The blind end of a 32 mm air cylinder needs a closure that holds 10 bar (15 at test) and also stops the retracting piston, with up to 3.1 kN through a soft ring 28 mm across. Measured inward from the body's end face, a 35 x 1.5 circlip bears at 4.6 mm, the 35 mm bore steps down at 5.6 to a 33 mm seat for a 30.5 x 1.5 O-ring, and the soft ring must be met at 9 mm. On the piston's axis a 17 mm collar comes out to 8 mm and a 10 mm screw head to 5.5 mm, both 0.4 mm further as the ring gives; the machine's frame closes the end face, and 1,000 are needed a year.

The screw head comes 3.5 mm past the stop face, while only 4.4 mm lies between that face and the circlip. A flat disc would have almost no floor left, so a 23 mm nose passes out through the circlip. It gives room for a pocket 18 mm wide and 5.5 deep over a 2.5 mm floor. The head keeps 2 mm of air, 1.6 when the ring gives.

The nose stays small enough for the circlip's lugs to close round it. Its root bends at every stop and has a 0.8 mm radius.

The flange is 1 mm thick, which fills the space between step and circlip. The O-ring groove, 30.6 mm across, squeezes the 1.5 mm cord to 1.2.

All of it is round, so it is turned from 6061-T6 bar, inner side first, and anodised.

CAD program (FreeCAD, mm):

```python
"""Rear cover. Its inner face, 9 mm inside the body's end face, is z = 0 (the plane REAR_FACE); z runs outward."""

import FreeCAD as App
import Part
from FreeCAD import Vector
import math

EDGE = 0.3
CLIP_EDGE = 3
CLIP_GROOVE_W = 1.6
STEP_DEPTH = 5.6  # the cover's flange lies here
COVER_D, COVER_T = 32.9, 4.4
FLANGE_D, FLANGE_EDGE = 34.8, 0.1  # between the body's step and the circlip
COVER_GROOVE_D, COVER_GROOVE_W, COVER_LAND = 30.6, 1.85, 0.8
NOSE_D, NOSE_H = 23, 3.6  # leaves room to close the circlip
NOSE_R = 0.8  # at the nose's root, which bends each time the piston stops
REAR_POCKET_D, REAR_POCKET_DEPTH = 18, 5.5  # collar and screw stay free when the soft ring gives
REAR_COVER_Z = CLIP_EDGE + CLIP_GROOVE_W + COVER_T  # the cover's inner face, from the body's end face
FLANGE_Z = REAR_COVER_Z - STEP_DEPTH  # on a cover, from its inner face
COVER_RING_Z = COVER_LAND + COVER_GROOVE_W / 2
REAR_FACE = App.Placement(Vector(0, 0, 0), App.Rotation(Vector(1, 0, 0), 180))


def seat(d, depth, lead):
    """A flat-bottomed hole from the origin toward -z, with a lead-in chamfer."""
    hole = Part.makeCylinder(d / 2, depth - lead, Vector(0, 0, -depth))
    return hole.fuse(Part.makeCone(d / 2, d / 2 + lead, lead, Vector(0, 0, -lead)))


def outer_groove(d, root, w, z):
    """The ring that a groove of width w, centred at z, takes from a disc of diameter d."""
    base = Vector(0, 0, z - w / 2)
    return Part.makeCylinder(d / 2, w, base).cut(Part.makeCylinder(root / 2, w, base))


def cover_blank():
    """The cover without its pocket, from the inner face outward: spigot with its O-ring groove, flange, nose."""
    spigot, flange, nose = COVER_D / 2, FLANGE_D / 2, NOSE_D / 2
    top = COVER_T + NOSE_H
    root_start = Vector(nose, 0, COVER_T + NOSE_R)
    root_end = Vector(nose + NOSE_R, 0, COVER_T)
    k = NOSE_R * (1 - math.sqrt(0.5))
    root_mid = Vector(nose + k, 0, COVER_T + k)

    nose_line = Part.makePolygon([
        Vector(0, 0, 0),
        Vector(0, 0, top),
        Vector(nose - EDGE, 0, top),
        Vector(nose, 0, top - EDGE),
        root_start,
    ])
    root = Part.Arc(root_start, root_mid, root_end).toShape()
    flange_line = Part.makePolygon([
        root_end,
        Vector(flange - FLANGE_EDGE, 0, COVER_T),
        Vector(flange, 0, COVER_T - FLANGE_EDGE),
        Vector(flange, 0, FLANGE_Z + FLANGE_EDGE),
        Vector(flange - FLANGE_EDGE, 0, FLANGE_Z),
        Vector(spigot, 0, FLANGE_Z),
        Vector(spigot, 0, EDGE),
        Vector(spigot - EDGE, 0, 0),
        Vector(0, 0, 0),
    ])
    profile = Part.Face(Part.Wire(nose_line.Edges + [root] + flange_line.Edges))
    cover = profile.revolve(Vector(0, 0, 0), Vector(0, 0, 1), 360)
    return cover.cut(outer_groove(COVER_D, COVER_GROOVE_D, COVER_GROOVE_W, COVER_RING_Z))


# room for the piston's collar and the screw's head
pocket = seat(REAR_POCKET_D, REAR_POCKET_DEPTH, EDGE).transformed(REAR_FACE.toMatrix())
cover = cover_blank().cut(pocket)

result = cover.removeSplitter()
Part.show(result)
```
